This cap closes the rear of a pneumatic cylinder's 20 H9 barrel, whose end face is the datum. A piston pad, 15.6 to 18.8 mm across, lands on it 4 mm inside the barrel. A 17 × 1.5 mm O-ring seals it there. A spring 12 mm across, pushing with 11 to 17 N, needs its seat 8.5 mm behind the datum. Two M8 × 1 screws, with heads 10.5 × 6.8 mm and 15 mm shanks, hold the cap on one diagonal of a 22 mm square and sit below the outer face. The outer face offers M5 threads on the other diagonal and a 9 H9 centring recess. The barrel is 35.5 mm square, and its T-slots on three sides (5.5 mm mouth, 6.7 mm inside, floor 12 mm from the axis) must run on. The fourth side takes an M5 filter, 5.5 mm long, through which the spring's chamber breathes. Yearly need: 5,000.

The slots must run on through the cap, so I saw it off a slotted 6061-T6 profile, turn the spigot and spring pocket, and mill the rest before anodising.

The thickness is 12 mm: 7 mm sinks the screw heads 0.2 mm below the face, and 5 mm stays under them, so the shanks reach 10 mm into the barrel. The 11.5 mm seats leave 1 mm to the outside. The spring pocket is 12.5 mm across and 12.5 mm deep. Its floor is 1.4 mm thick behind the 2.1 mm recess, enough for 17 N. The filter's port lies 6 mm from the outer face, where its 2 mm passage meets the pocket's side wall. The O-ring groove is 17.6 mm across, which leaves 1.2 mm for a 1.5 mm cord and squeezes it by a fifth.

CAD program (CadQuery, mm):

```python
"""Rear cap. From its outer face at z = 0."""

import math
import cadquery as cq

BORE = 20  # H9
SIDE = 35.5
ROLL_R = 12  # the upper and lower faces roll off to the sides from above the corner holes
EDGE_R = 0.8
REAR_T = 12
BREAK = 0.2  # broken edges
LEAD = 0.4  # lead-in chamfers
SLOT_ANGLES = (0, 90, 270)
SLOT_FLOOR = 12  # from the axis
SLOT_W = 6.7
SLOT_H = 3.2
SLOT_MOUTH = 5.5
SLOT_R = 0.4
HOLE_PITCH = 22
M5, M5_PITCH = 5, 0.8
MOUNT_BORE_D, MOUNT_BORE_DEPTH = 9, 5
RECESS_D, RECESS_DEPTH = 9, 2.1
FLOOR_R = 0.4  # blends the floors of counterbores and recess into their walls
REAR_SCREWS = [(s * HOLE_PITCH / 2, -s * HOLE_PITCH / 2) for s in (1, -1)]
FRONT_SCREWS = [(-x, y) for x, y in REAR_SCREWS]  # the other diagonal
SEAT_D = 11.5
SEAT_DEPTH = 7
CLEARANCE_D = 8.6
SPIGOT_D = BORE - 0.05
REAR_SPIGOT_L = 4
ORING_GROOVE_D, ORING_GROOVE_W = 17.6, 2  # squeezes the cord by a fifth
ORING_AT = 1.9  # middle of the groove, from the barrel's end
PORT_AT = 6  # from the end faces
PORT_THREAD, PORT_DRILLED = 6.5, 8
PASSAGE_D = 2
DRILL_POINT = 140
SPRING_OD = 12
POCKET_D = SPRING_OD + 0.5
CAP_POCKET_DEPTH = 12.5
M5_CORE = M5 - M5_PITCH
REAR_L = REAR_T + REAR_SPIGOT_L
REAR_PASSAGE = (SIDE - POCKET_D + PASSAGE_D) / 2
SPRING_Y = REAR_L - CAP_POCKET_DEPTH


def turned(points):
    """A solid through (radius, z) points, revolved about z."""
    return cq.Workplane("XZ").polyline(points).close().revolve(360, (0, 0, 0), (0, 1, 0))


def cone_depth(d):
    """Length of a drill's point."""
    return d / 2 / math.tan(math.radians(DRILL_POINT / 2))


def plate(thickness):
    """The square with rolled-off corners that barrel and caps share."""
    half, flat = SIDE / 2, HOLE_PITCH / 2
    shoulder = half - ROLL_R + math.sqrt(ROLL_R**2 - (half - flat) ** 2)
    return (
        cq.Workplane("XY")
        .moveTo(-flat, half)
        .lineTo(flat, half)
        .radiusArc((half, shoulder), ROLL_R)
        .lineTo(half, -shoulder)
        .radiusArc((flat, -half), ROLL_R)
        .lineTo(-flat, -half)
        .radiusArc((-half, -shoulder), ROLL_R)
        .lineTo(-half, shoulder)
        .radiusArc((-flat, half), ROLL_R)
        .close()
        .extrude(thickness)
        .edges("|Z")
        .filter(lambda e: abs(abs(e.Center().y) - shoulder) < 1e-3)
        .fillet(EDGE_R)
    )


def slotted_plate(thickness):
    """The plate with its three switch slots."""
    under_lip = SLOT_FLOOR + SLOT_H
    lip = under_lip + (SLOT_W - SLOT_MOUTH) / 2
    flank = [(SLOT_FLOOR, SLOT_W / 2), (under_lip, SLOT_W / 2), (lip, SLOT_MOUTH / 2), (SIDE, SLOT_MOUTH / 2)]
    slot = cq.Workplane("XY").polyline([(x, -y) for x, y in flank] + flank[::-1]).close().extrude(thickness)
    body = plate(thickness)
    for angle in SLOT_ANGLES:
        body = body.cut(slot.rotate((0, 0, 0), (0, 0, 1), angle))
    return (
        body.edges("|Z")
        .filter(lambda e: SLOT_MOUTH / 3 < min(abs(e.Center().x), abs(e.Center().y)) < SLOT_W)
        .fillet(SLOT_R)
    )


def spigot(root, length):
    """(radius, z) along a cap's spigot, from its root over the O-ring groove to its tip."""
    r, floor = SPIGOT_D / 2, ORING_GROOVE_D / 2
    near, far = ORING_AT - ORING_GROOVE_W / 2, ORING_AT + ORING_GROOVE_W / 2
    points = [(r, 0), (r, near), (floor, near), (floor, far), (r, far), (r, length - LEAD), (r - LEAD, length)]
    return [(radius, root + z) for radius, z in points]


def screw_seat(thickness):
    """The seat and clearance hole of a hollow screw, up from z = 0."""
    seat, clearance = SEAT_D / 2, CLEARANCE_D / 2
    return turned([
        (0, 0), (seat + BREAK, 0), (seat, BREAK), (seat, SEAT_DEPTH),
        (clearance, SEAT_DEPTH), (clearance, thickness), (0, thickness)])


def recess(d, depth):
    """A round recess with a broken mouth and a blended floor, up from z = 0."""
    hole = turned([(0, 0), (d / 2 + BREAK, 0), (d / 2, BREAK), (d / 2, depth), (0, depth)])
    return hole.faces(">Z").edges().fillet(FLOOR_R)


def mounting_hole(thickness):
    """A counterbore over a countersunk M5 thread, up from z = 0."""
    r, floor = M5 / 2, MOUNT_BORE_DEPTH
    thread = turned([(0, floor), (r + BREAK, floor), (r, floor + BREAK), (r, thickness), (0, thickness)])
    return recess(MOUNT_BORE_D, MOUNT_BORE_DEPTH).union(thread)


def port(depth):
    """An M5 port with its passage, up from z = 0."""
    point = PORT_DRILLED + cone_depth(M5_CORE - PASSAGE_D)
    return turned([
        (0, 0), (M5 / 2, 0), (M5 / 2, PORT_THREAD),
        (M5_CORE / 2, PORT_THREAD), (M5_CORE / 2, PORT_DRILLED), (PASSAGE_D / 2, point), (PASSAGE_D / 2, depth),
        (0, depth + cone_depth(PASSAGE_D))])


pocket = POCKET_D / 2
cap = (
    slotted_plate(REAR_T)
    .union(turned([(0, REAR_T), *spigot(REAR_T, REAR_SPIGOT_L), (0, REAR_L)]))
    .cut(turned([(0, SPRING_Y), (pocket, SPRING_Y), (pocket, REAR_L - LEAD), (pocket + LEAD, REAR_L), (0, REAR_L)]))
    .cut(recess(RECESS_D, RECESS_DEPTH))
)
for x, y in REAR_SCREWS:
    cap = cap.cut(screw_seat(REAR_T).translate((x, y, 0)))
for x, y in FRONT_SCREWS:
    cap = cap.cut(mounting_hole(REAR_T).translate((x, y, 0)))
cap = cap.cut(port(REAR_PASSAGE).rotate((0, 0, 0), (0, 1, 0), 90).translate((-SIDE / 2, 0, PORT_AT)))

result = cap
```
